- Takes the motor's torque, 3.6 N m peak at 3,000 rpm, to the first sun of a reducer. z = 0 is the rear cover's joint face; +z points to the motor.
- Sun: shank 16.03 mm, 10 mm long, its shoulder at z = −3.5.
- A plate with a 38 mm bore turns round the hub, from z = −4.3 to −0.9.
- Two 35 × 55 × 10 ball bearings, z = 7 to 27. A circlip in the cover before them leaves 44.4 mm free.
- Lip seal for a 35 mm shaft, z = 30 to 37.
- Clamp collar: 22 mm bore, z = 48 to 66. It must stay there when slack.
- Motor shaft: plain, 19 mm, its tip at z = 36.5.
- Gear grease must never reach the motor.
- 600 needed each year.

Grease and motor are kept apart by solid metal. The hub is bored from both ends, and 25.5 mm stays closed between the sun's bore and the motor's. It is turned from 42CrMo4, with the seal track hardened, then ground with the bearing seats and the sun's bore.

The sun's shank is 0.03 mm over its 16 mm bore and ends at z = 6.5. That is just short of the bearing seat, which the press fit would otherwise swell. A 36 mm boss passes inside the turning plate, and a 40 mm collar forms the bearings' shoulder. A circlip groove behind the bearings holds them against it.

The motor bore is 19.03 mm and ends 2.5 mm below the shaft's tip. Round it, the sleeve is only 1.47 mm thick and is slit across for 26 mm, so the clamp can close it. The slit stops at z = 43, 6 mm clear of the seal. A second groove, at z = 66, takes a circlip that keeps the slack collar in place.

CAD program (CadQuery, mm):

```python
"""Input hub. z = 0 lies in the cover's joint face. The web between the sun's bore and the motor's keeps the grease in."""

import cadquery as cq

BREAK = 0.3  # broken edges
LEAD = 0.5  # lead-in of seats and spigots
PILOT_PLAY = 0.02  # off a pilot or a seal's track: within h7, and a bearing passes without scoring it
SEAT_FIT = 0.01  # k5, over the bore of a ball bearing; the outer rings are a push fit in H7
CLIP_PLAY = 0.05  # between a circlip and what it holds, so that it always enters its groove
RELIEF_W, RELIEF_DEPTH = 1.5, 0.3  # grinding and thread relief at shoulders
HOUSING_AT = 6
PILOT_L = 21
MOUNT_T = 14
BARREL_L = 78
HOUSING_L = PILOT_L + MOUNT_T + BARREL_L
COVER_AT = HOUSING_AT + HOUSING_L
CLAMP_AT = 176
MOTOR_SHAFT_D = 19
MOTOR_PLAY = 0.03  # makes the motor shaft's bore F7
MOTOR_BORE_D = MOTOR_SHAFT_D + MOTOR_PLAY
CLAMP_W = 18
CLAMP_BORE, CLAMP_PLAY = 22, 0.03  # the play comes off the hub's sleeve, and the collar's nickel takes 0.01 of it
SLEEVE_END = 3  # beyond the collar, for the circlip that keeps it in place when it is slack
INPUT_BEARING_BORE, INPUT_BEARING_W = 35, 10  # 61907
HUB_CLIP_THICK, HUB_CLIP_GROOVE, HUB_CLIP_SLOT = 1.5, 33, 1.6  # DIN 471 35 x 1.5
COLLAR_CLIP_GROOVE, COLLAR_CLIP_SLOT = 21, 1.3  # DIN 471 22 x 1.2
INPUT_BEARING_Z = 7
COVER_SHOULDER_Z = INPUT_BEARING_Z + 2 * INPUT_BEARING_W
HUB_CLIP_Z = COVER_SHOULDER_Z + CLIP_PLAY
HUB_SEAT_D, HUB_TRACK_D = INPUT_BEARING_BORE + SEAT_FIT, INPUT_BEARING_BORE - PILOT_PLAY
HUB_COLLAR_D, HUB_TRACK_END = 40, 38
HUB_CONE_D, HUB_CONE_L = 32, 4  # leads the seal's lip on
HUB_NECK_D, SLEEVE_D = 24, CLAMP_BORE - CLAMP_PLAY
SLEEVE_Z = CLAMP_AT - CLAMP_W / 2 - COVER_AT
HUB_L = SLEEVE_Z + CLAMP_W + SLEEVE_END
MOTOR_BORE_L = 35  # ends 2.5 below the motor shaft's tip
SLIT_W, SLIT_L = 1, 26
SHANK_BORE = 16
SHANK_BORE_L = 12
BOSS_D = 36
BOSS_L = 3.5


def chamfered(corners):
    """Corners (diameter, z) or (diameter, z, chamfer) of an outline, as points (radius, z)."""
    plain, points = [cq.Vector(c[0] / 2, c[1]) for c in corners], []
    for k, corner in enumerate(corners):
        if len(corner) > 2:
            points += [plain[k] + (plain[n % len(plain)] - plain[k]).normalized() * corner[2] for n in (k - 1, k + 1)]
        else:
            points.append(plain[k])
    return [(p.x, p.y) for p in points]


def turned(*corners):
    """A turned shape about the z axis."""
    return cq.Workplane("XZ").polyline(chamfered(corners)).close().revolve(360, (0, 0, 0), (0, 1, 0))


def groove(inner_d, outer_d, z, width):
    return turned((inner_d, z), (outer_d, z), (outer_d, z + width), (inner_d, z + width))


bottom, cone_end, groove_end = SHANK_BORE_L - BOSS_L, HUB_TRACK_END + HUB_CONE_L, HUB_CLIP_Z + HUB_CLIP_THICK
slit = cq.Workplane("XY", origin=(0, 0, HUB_L)).rect(HUB_SEAT_D, SLIT_W).extrude(-SLIT_L)
hub = (
    turned(
        (0, bottom), (SHANK_BORE, bottom), (SHANK_BORE, -BOSS_L, LEAD),
        (BOSS_D, -BOSS_L, BREAK), (BOSS_D, 0), (HUB_COLLAR_D, 0, LEAD), (HUB_COLLAR_D, INPUT_BEARING_Z), (HUB_SEAT_D, INPUT_BEARING_Z),
        (HUB_SEAT_D, groove_end), (HUB_TRACK_D, groove_end), (HUB_TRACK_D, HUB_TRACK_END), (HUB_CONE_D, cone_end),
        (HUB_NECK_D, cone_end), (HUB_NECK_D, SLEEVE_Z), (SLEEVE_D, SLEEVE_Z), (SLEEVE_D, HUB_L, BREAK),
        (MOTOR_BORE_D, HUB_L, LEAD), (MOTOR_BORE_D, HUB_L - MOTOR_BORE_L), (0, HUB_L - MOTOR_BORE_L))
    .cut(groove(0, SHANK_BORE + 2 * RELIEF_DEPTH, bottom - RELIEF_W, RELIEF_W))
    .cut(groove(INPUT_BEARING_BORE - 2 * RELIEF_DEPTH, HUB_COLLAR_D, INPUT_BEARING_Z, RELIEF_W))
    .cut(groove(HUB_CLIP_GROOVE, HUB_COLLAR_D, groove_end - HUB_CLIP_SLOT, HUB_CLIP_SLOT))
    .cut(groove(COLLAR_CLIP_GROOVE, HUB_NECK_D, SLEEVE_Z + CLAMP_W, COLLAR_CLIP_SLOT))
    .cut(slit)
)

result = hub
```
